The wrist links a small arm's forearm to its hand and carries the servo that rolls the hand. Datum: bending axis along x through y = z = 0; y points to the hand.

It swings ±95° on two horns, 19.2 across, that face outward at x ±18.2, with four M3 each on a 14 circle. The forearm's end lies 17.2 behind the axis, from 20 below it to 16 above.

The roll servo's axis is y, its horn face at y 61.1. Case: x −35.1 to 10.1, y 27 to 58.8, z ±12.35, with 14 wide covers out to y 25.2 and 60.2. It goes in from the left with two leads plugged into its back at x −14.3. One lead comes in from outside the left leg, the other runs on over the top to the hand. M2 screws in front at x −29, z ±10.25.

A lug on the hand, 17 to 22.5 from the roll axis, comes back to y 62.8. The rest of the hand's back turns at y 66.1, round a hub 24 across on the horn. Stop it at the upper left, 38° above level.

Both servos peak at 2.9 N m and reach 70 °C. Quantity: 1,000 a year.

I lay the roll servo across the wrist, in a box 31 high with walls of about 3 mm, but only 1.5 in front of the servo's cover, and run two legs back to the horns. Near the axis the legs are only about 12 to each side, so they clear the forearm at ±95°; further out they deepen to the box.

The leads decide the back of the box. Behind the pocket runs a channel, 18 by 4.5, from the mouth to a window at the sockets. Both leads trail in it while the servo slides in or out. The front is open round the horn, and two screws hold the servo from there.

The stop is a tab that reaches y 65.4. At stall the lug hits it with 2.9 / 0.0195 = 149 N; over 31 mm² that is 5 MPa of shear. Printed flat on its underside, the piece has layers that run along both legs and tab, so neither is split by its load. The material is PETG because of the servos' heat.

CAD program (CadQuery, mm):

```python
"""Wrist."""

import math
import cadquery as cq

ROLL_Y = 61.1  # face of the roll horn: the tool face
SERVO_HEAD = 10.1
SERVO_W = 24.7
SERVO_LAND = 15.9
RIDGE_W, RIDGE_FRONT, RIDGE_BACK = 14, 17.3, 17.7  # raised covers on both faces
SERVO_HOLE_Y = 10.25
SERVO_HOLE_FRONT = -29
HORN_D = 19.2
HORN_FACE = 18.2
HORN_PCD = 14
FIT, SLIDE = 0.1, 0.3  # a side: a push fit round a servo or under a sleeve; room for what must not touch
LEAD_IN = 0.6
FORK_IN, EAR_R = 17.4, 12  # half the gap of a fork, and the radius of its ears
M3 = 3
M3_CLEAR = 3.3
M3_BORE = 6
M3_GRIP = 3
M2_CLEAR = 2.3
M2_BORE = 4.3
M2_GRIP = 1.8
THROUGH = 80  # a cut that goes right through
CLIP_W, CLIP_H, CLIP_ROOM, CLIP_MOUTH, CLIP_R = 11.6, 3.7, (5.4, 2.1), 1.5, 1.2
ARM_CLIP_L = 10
WRIST_LEFT, WRIST_RIGHT, WRIST_HALF, WRIST_BACK, WRIST_FRONT = -35, 27.5, 15.5, 22, 62
WRIST_LEG = [(-26, 1), (-28.5, 10.5), (-33, 17), (WRIST_LEFT, WRIST_BACK)]
WRIST_BOW = [(-12.8, WRIST_FRONT - 1), (-3, 58.6), (7, 54.2), (19, 45.7), (WRIST_RIGHT, 33)]
WRIST_EDGE, WRIST_WALL, WRIST_HOLLOW_Y, WRIST_RAMP = 1.5, 4, 36, (19.5, 23.5, 4, 1.6)
WRIST_TAPER = (8, 20)  # the right leg deepens evenly: angle, and radius into the bow
WRIST_SLOT, WRIST_SLOT_PITCH = [(-16.5, 52.7), (-13.3, 49.5), (-21.8, 41), (-26, 41), (-26, 43.2)], 14
STOP_TAB, STOP_TAB_Y = [(-12.8, WRIST_HALF), (-18, WRIST_HALF), (-18, 11), (-12.8, 8)], 65.4  # the tab's outline in x and z, and the y that it reaches
LEAD_WINDOW, LEAD_HOLE, LEAD_HOLE_D, LEAD_SLIT = (-FORK_IN, -10.5, 10), (15.5, -5), 7, 2
LEAD_CHANNEL = (18, 4.5)  # wide, deep: both leads lie in it while the roll servo slides in or out
WRIST_CLIP = (3.5, 42)

SERVO_Y = ROLL_Y - HORN_FACE
HORN_HOLES = [(HORN_PCD / 2 * math.cos(a), HORN_PCD / 2 * math.sin(a)) for a in map(math.radians, range(45, 360, 90))]
POCKET_HALF, POCKET_LAND = SERVO_W / 2 + FIT, SERVO_LAND + FIT


def both_faces(points):
    """The upper half of an outline, and its mirror image."""
    return points + [(u, -v) for u, v in reversed(points)]


def block(x, y, z):
    """A box between two values on each axis."""
    return cq.Workplane("XY", origin=(sum(x) / 2, sum(y) / 2, sum(z) / 2)).box(x[1] - x[0], y[1] - y[0], z[1] - z[0])


def span(size, middle=0):
    return middle - size / 2, middle + size / 2


def pocket_section(flare=0.0):
    """A servo's pocket seen from its mouth, with grooves for the ridges."""
    half, land, groove = POCKET_HALF + flare, POCKET_LAND + flare, RIDGE_W / 2 + SLIDE + flare
    return both_faces([(-RIDGE_BACK - SLIDE - flare, groove), (-land, groove), (-land, half), (land, half), (land, groove), (RIDGE_FRONT + SLIDE + flare, groove)])


def servo_pocket(mouth, floor):
    """The room for a servo that slides along x, from a mouth with a lead-in all round to a floor."""
    throat = mouth + math.copysign(LEAD_IN, floor - mouth)
    room = cq.Workplane("YZ", origin=(throat, SERVO_Y, 0)).polyline(pocket_section()).close().extrude(floor - throat)
    lead_in = (
        cq.Workplane("YZ", origin=(throat, SERVO_Y, 0))
        .polyline(pocket_section()).close()
        .workplane(offset=mouth - throat)
        .polyline(pocket_section(LEAD_IN)).close()
        .loft(ruled=True)
    )
    return room.union(lead_in)


def cable_clip(length):
    """Two hooks with rounded ends on the face z = 0, under which a lead runs along x."""
    room, high = CLIP_ROOM
    hook = [(CLIP_W / 2, -1), (CLIP_W / 2, CLIP_H - 2), (CLIP_W / 2 - 2, CLIP_H), (CLIP_MOUTH / 2, CLIP_H), (CLIP_MOUTH / 2, high), (room / 2, high), (room / 2, -1)]
    ends = block(span(length), span(CLIP_W), (-1, CLIP_H)).edges("|Y and >Z").fillet(CLIP_R)
    return (
        cq.Workplane("YZ", origin=(-length / 2, 0, 0))
        .polyline(hook).close()
        .extrude(length)
        .mirror("XZ", union=True)
        .intersect(ends)
    )


def wrist_blank(leg):
    """The wrist's outside, with legs of this side view between the round ears and the box."""
    side = both_faces([p[:2] for p in leg] + [(THROUGH, WRIST_HALF)])
    blank = (
        cq.Workplane("YZ", origin=(-THROUGH, 0, 0))
        .polyline(side)
        .threePointArc((-EAR_R, 0), side[0])
        .close()
        .extrude(2 * THROUGH)
    )
    for y, z, radius in (p for p in leg if len(p) == 3):
        blank = (
            blank.edges("|X")
            .filter(lambda e: abs(e.Center().y - y) < 0.01 and abs(abs(e.Center().z) - z) < 0.01)
            .fillet(radius)
        )
    # plan: a box on the left for the roll servo, a bow on the right
    plan = (
        cq.Workplane("XY", origin=(0, 0, -THROUGH))
        .polyline([WRIST_BOW[-1], (WRIST_RIGHT, -2 * EAR_R), (WRIST_LEG[0][0], -2 * EAR_R), WRIST_LEG[0]])
        .spline(WRIST_LEG[1:], tangents=[(0, 1), (0, 1)], includeCurrent=True)
        .polyline([(WRIST_LEFT, WRIST_FRONT), (WRIST_BOW[0][0], WRIST_FRONT), WRIST_BOW[0]], includeCurrent=True)
        .spline(WRIST_BOW[1:], tangents=[(1, -0.2), (0, -1)], includeCurrent=True)
        .close()
        .extrude(2 * THROUGH)
    )
    return (
        blank.intersect(plan)
        .faces()
        .filter(lambda f: abs(f.normalAt().z) < 0.01 and abs(f.normalAt().x) > 0.1)
        .edges()
        .filter(lambda e: e.BoundingBox().ylen > 1)
        .chamfer(WRIST_EDGE)
    )


pocket_back, pocket_front = span(2 * POCKET_LAND, SERVO_Y)
roof = SERVO_W / 2 + SLIDE  # it is printed on supports, and rough
slope = math.radians(WRIST_TAPER[0])
ramp = [(0, EAR_R), (WRIST_RAMP[0], EAR_R, WRIST_RAMP[2]), (WRIST_RAMP[1], WRIST_HALF, WRIST_RAMP[3])]
taper = [(-EAR_R * math.sin(slope), EAR_R * math.cos(slope)), ((WRIST_HALF * math.cos(slope) - EAR_R) / math.sin(slope), WRIST_HALF, WRIST_TAPER[1])]

left = wrist_blank(ramp).intersect(block((-THROUGH, FORK_IN), span(2 * THROUGH), span(THROUGH)))
right = wrist_blank(taper).intersect(block((FORK_IN, THROUGH), span(2 * THROUGH), span(THROUGH)))
wrist = left.union(right).cut(block(span(2 * FORK_IN), (-2 * EAR_R, WRIST_BACK), span(THROUGH)))

# a shallow seat that centres each horn, open toward the ear's tip with a lead-in, and its four counterbored holes
seat_r = HORN_D / 2 + 2 * FIT
for face in (1, -1):
    inner, floor, head = face * (FORK_IN - FIT), face * HORN_FACE, face * (HORN_FACE + M3_GRIP)
    seat = (
        cq.Workplane("YZ", origin=(inner, 0, 0))
        .moveTo(-2 * EAR_R, -seat_r)
        .lineTo(0, -seat_r)
        .threePointArc((seat_r, 0), (0, seat_r))
        .lineTo(-2 * EAR_R, seat_r)
        .close()
        .extrude(floor - inner)
    )
    lead_in = (
        cq.Workplane("XY", origin=(0, 0, -seat_r))
        .polyline([(floor, -HORN_D / 2), (floor, -2 * EAR_R), (floor + face * 4 * LEAD_IN, -2 * EAR_R)])
        .close()
        .extrude(2 * seat_r)
    )
    holes = cq.Workplane("YZ", origin=(floor, 0, 0)).pushPoints(HORN_HOLES).circle(M3_CLEAR / 2).extrude(head - floor)
    bores = cq.Workplane("YZ", origin=(head, 0, 0)).pushPoints(HORN_HOLES).circle(M3_BORE / 2).extrude(face * 12)
    wrist = wrist.cut(seat).cut(lead_in).cut(holes).cut(bores)

# lets a driver reach the screw in the output shaft
wrist = wrist.cut(cq.Workplane("YZ", origin=(FORK_IN, 0, 0)).circle(M3 / 2).extrude(HORN_FACE + 15 - FORK_IN))

# the roll servo goes in from the left, head first; the front is open for its horn
wrist = (
    wrist.cut(servo_pocket(WRIST_LEFT, SERVO_HEAD + FIT))
    .cut(block((WRIST_BOW[0][0], WRIST_RIGHT - WRIST_WALL), (WRIST_HOLLOW_Y, WRIST_FRONT), (-POCKET_HALF, roof)))
    .cut(block((WRIST_LEFT, SERVO_HEAD + FIT), (pocket_back, pocket_front), (0, roof)))
)

# clearance holes and counterbores for the screws into the servo's case
places = [(SERVO_HOLE_FRONT, side * SERVO_HOLE_Y) for side in (-1, 1)]
screw_holes = (
    cq.Workplane("XZ", origin=(0, SERVO_Y + SERVO_LAND - FIT, 0))
    .pushPoints(places)
    .circle(M2_CLEAR / 2)
    .extrude(-(M2_GRIP + FIT))
)
screw_bores = (
    cq.Workplane("XZ", origin=(0, SERVO_Y + SERVO_LAND + M2_GRIP, 0))
    .pushPoints(places)
    .circle(M2_BORE / 2)
    .extrude(-12)
)
wrist = wrist.cut(screw_holes).cut(screw_bores)

for step in (0, -WRIST_SLOT_PITCH):
    slot = (
        cq.Workplane("XY", origin=(0, 0, -WRIST_HALF))
        .polyline([(x, y + step) for x, y in WRIST_SLOT])
        .close()
        .extrude(2 * WRIST_HALF)
    )
    wrist = wrist.cut(slot)

# ways for both leads: a channel from the mouth to a window behind the sockets, and a keyhole through the left leg
lead_hole = (
    cq.Workplane("YZ", origin=(WRIST_LEFT, 0, 0))
    .center(*LEAD_HOLE)
    .circle(LEAD_HOLE_D / 2)
    .extrude(-FORK_IN - WRIST_LEFT)
)
wrist = (
    wrist.cut(block((WRIST_LEFT, LEAD_WINDOW[0]), (pocket_back - LEAD_CHANNEL[1], pocket_back), span(LEAD_CHANNEL[0])))
    .cut(block(LEAD_WINDOW[:2], (WRIST_BACK, pocket_back), span(2 * LEAD_WINDOW[2])))
    .cut(lead_hole)
    .cut(block((WRIST_LEFT, -FORK_IN), span(LEAD_SLIT, LEAD_HOLE[0]), (-WRIST_HALF, LEAD_HOLE[1])))
)

stop_tab = (
    cq.Workplane("XZ", origin=(0, WRIST_FRONT, 0))
    .polyline(STOP_TAB)
    .close()
    .extrude(-(STOP_TAB_Y - WRIST_FRONT))
)
clip = cable_clip(ARM_CLIP_L).rotate((0, 0, 0), (0, 0, 1), 90).translate((*WRIST_CLIP, WRIST_HALF))
wrist = wrist.union(stop_tab).union(clip)

result = wrist
```
